The sloping roof cover of a street sweeper robot needs a support near its front, 150 a year. It stands on a 25 mm square steel cross tube of the welded frame. Taking the middle of that tube's top face as datum, the cover's two M5 screws come through its underside 155 mm higher and 26 mm further back, 40 mm to each side; there the underside rises to the rear at 22°. Someone who hits the stop button on the cover presses 250 N square to the slope at these screws. The screws are driven from outside, with no access from below.

One strip of 3 mm S235, 110 mm wide, does this with a single bend: an upright leg on the tube and a flange that lies under the cover at its 22°.

The blow is worst at the foot. Its upright part, 232 N, acts 24 mm behind the leg, and its level part, 94 N, acts 155 mm up: 20 N m together. On a section of 110 x 3 mm that is 122 MPa. In 2 mm sheet it would be 274 MPa, above the steel's yield.

The flange has two 7 mm holes for M5 rivet nuts, since no one can reach a loose nut under the cover. The blank is laser cut, tumbled to take off its sharp edges, bent and welded to the tube. It needs no tooling.

The part in build123d (millimetres):

```python
"""Roof bracket. x: to the robot's left, y: rearward, z: up. The brief's datum, the middle of the tube's top face, is at (0, -972, 724.5)."""

import math
from build123d import *

Z = Vector(0, 0, 1)
CUT = Mode.SUBTRACT
NUT_HOLE = {4: 6, 5: 7, 6: 9}
WALL = 3  # of the formed covers
ROOF_Z = 1000
ROOF_KINK = -655
ROOF_SLOPE = 22
SLOPE = Location((0, ROOF_KINK, ROOF_Z), (ROOF_SLOPE, 0, 0))  # z: out of the roof's slope, y: up it
HATCH_SCREWS = [(-40, -315), (40, -315)]
BAR = (25, 3)
NOSE_BAR = (-972, 712)


def side(x):
    """A sketch plane for (y, z), facing left."""
    return Plane.YZ.offset(x)


def shifted(corners, inset, closed=True):
    """The corners moved to the left of their run by inset (or one for each side), with their radii changed to suit."""
    out, spots = [], [Vector(*c[:2]) for c in corners]
    for k, (c, p) in enumerate(zip(corners, spots)):
        a, b = (p - spots[k - 1]).normalized(), (spots[(k + 1) % len(spots)] - p).normalized()
        if not closed:
            a, b = (b if k == 0 else a), (a if k == len(spots) - 1 else b)
        before, after = (inset[k - 1], inset[k]) if isinstance(inset, list) else (inset, inset)
        q = p + ((b * before - a * after) / a.cross(b).Z if before != after else Z.cross(a + b) * (after / (1 + a.dot(b))))
        r = c[2] if len(c) > 2 else 0
        out.append((q.X, q.Y, r and max(r - math.copysign(1, a.cross(b).Z) * (before + after) / 2, 0.2)))
    return out


def run_of(corners, closed=True):
    """Lines and tangent arcs through the corners."""
    spots, ends, edges = [Vector(*c[:2]) for c in corners], [], []
    for k, (c, p) in enumerate(zip(corners, spots)):
        r = c[2] if len(c) > 2 and (closed or 0 < k < len(spots) - 1) else 0
        a, b = (spots[k - 1] - p).normalized(), (spots[(k + 1) % len(spots)] - p).normalized()
        half = math.radians(a.get_angle(b)) / 2
        ends.append((p + a * (r / math.tan(half)), p + (a + b).normalized() * (r / math.sin(half) - r), p + b * (r / math.tan(half))) if r else (p, None, p))
    for k, (start, middle, end) in enumerate(ends):
        if middle is not None:
            edges.append(Edge.make_three_point_arc(start, middle, end))
        following = ends[(k + 1) % len(ends)][0]
        if (closed or k < len(ends) - 1) and (following - end).length > 1e-6:
            edges.append(Edge.make_line(end, following))
    return Wire(edges)


def outline(corners, inset=0):
    """A face from its corners."""
    turn = sum(a[0] * b[1] - a[1] * b[0] for a, b in zip(corners, [*corners[1:], corners[0]]))
    return Face(run_of(shifted(corners if turn > 0 else corners[::-1], inset)))


def strip(corners, t):
    """The section of bent sheet: the corners are its right-hand face, and t lies to their left."""
    return [*corners, *shifted(corners, t, closed=False)[::-1]]


def prism(face, plane, depth, mode=Mode.ADD):
    """Extrudes an outline from a plane."""
    extrude(plane * (outline(face) if isinstance(face, list) else face), amount=abs(depth), dir=plane.z_dir * math.copysign(1, depth), mode=mode)


def holes(plane, spots, d, depth):
    """A pattern of holes from a plane, along its normal or, with a negative depth, against it."""
    add([Solid.make_cylinder(d / 2, abs(depth), Plane(plane.from_local_coords((u, v, min(depth, 0))), z_dir=plane.z_dir)) for u, v in spots], mode=CUT)


y = NOSE_BAR[0]
top = lambda v: ROOF_Z - (ROOF_KINK - v) * math.tan(math.radians(ROOF_SLOPE)) - WALL / math.cos(math.radians(ROOF_SLOPE))
with BuildPart() as p:
    prism(strip([(-930, top(-930)), (y, top(y), 6), (y, NOSE_BAR[1] + BAR[0] / 2)], 3), side(-55), 110)
    holes(Plane(SLOPE), HATCH_SCREWS, NUT_HOLE[5], -8)

result = p.part
```
